A small air cylinder lies on a machine table and pushes a slide to and fro. This piece holds the cylinder by its threaded nose. Heights count from the table's surface.

- Cylinder axis: 22 mm up. Nose M26 x 1.5, 22 mm long, held by a nut 7 mm thick; the body behind it is 38 mm in diameter.
- Force: up to 402 N along the axis, in either direction, at every stroke.
- Table: two M6 threads 54 mm apart, square to the axis and centred under it.
- The slide's plate passes over the piece with its underside 45 mm up.
- Casting dust and oil mist.
- Needed: two a year.

The nose fixes the thickness: 22 mm less the 7 mm nut leaves 15, so I take 14. The moving plate fixes the height: 43 mm leaves 2 mm of air beneath it. For two pieces a year, a block milled from C45 is simpler than a welded angle and stiffer at the foot.

The nose passes through a 26.3 mm hole, with 7.8 mm of steel left above it. The M6 screws go down through the full height beside the hole, in an overall width of 72 mm. Their heads sit in counterbores 8 mm deep, below the top face, because the slide's plate runs over them. The 11 mm counterbores leave 1.5 mm of wall front and back, which carries no load.

The force tips the block about its lower edge: 402 N x 22 mm over a 7 mm lever is 1.26 kN, or 630 N per screw. That is small for an M6.

The model, in OpenSCAD:

```openscad
// Cross bracket.

$fn = 96;

NOSE = 26;
CLEAR = 6.6;
SINK = 11;
SINK_DEPTH = 8;
CROSS_AXIS_H = 22;
BRACKET_W = 72;
BRACKET_T = 14;
BRACKET_PITCH = 54;

bracket_h = 2 * CROSS_AXIS_H - 1;
eps = 0.01;


// A counterbored through hole, down from the top face.
module counterbore() {
    translate([0, 0, -eps])
        cylinder(d = CLEAR, h = bracket_h + 2 * eps);
    translate([0, 0, bracket_h - SINK_DEPTH])
        cylinder(d = SINK, h = SINK_DEPTH + eps);
}


difference() {
    translate([0, -BRACKET_W / 2, 0])
        cube([BRACKET_T, BRACKET_W, bracket_h]);

    translate([-eps, 0, CROSS_AXIS_H])
        rotate([0, 90, 0])
            cylinder(d = NOSE + 0.3, h = BRACKET_T + 2 * eps);

    for (s = [-1, 1])
        translate([BRACKET_T / 2, s * BRACKET_PITCH / 2, 0])
            counterbore();
}
```
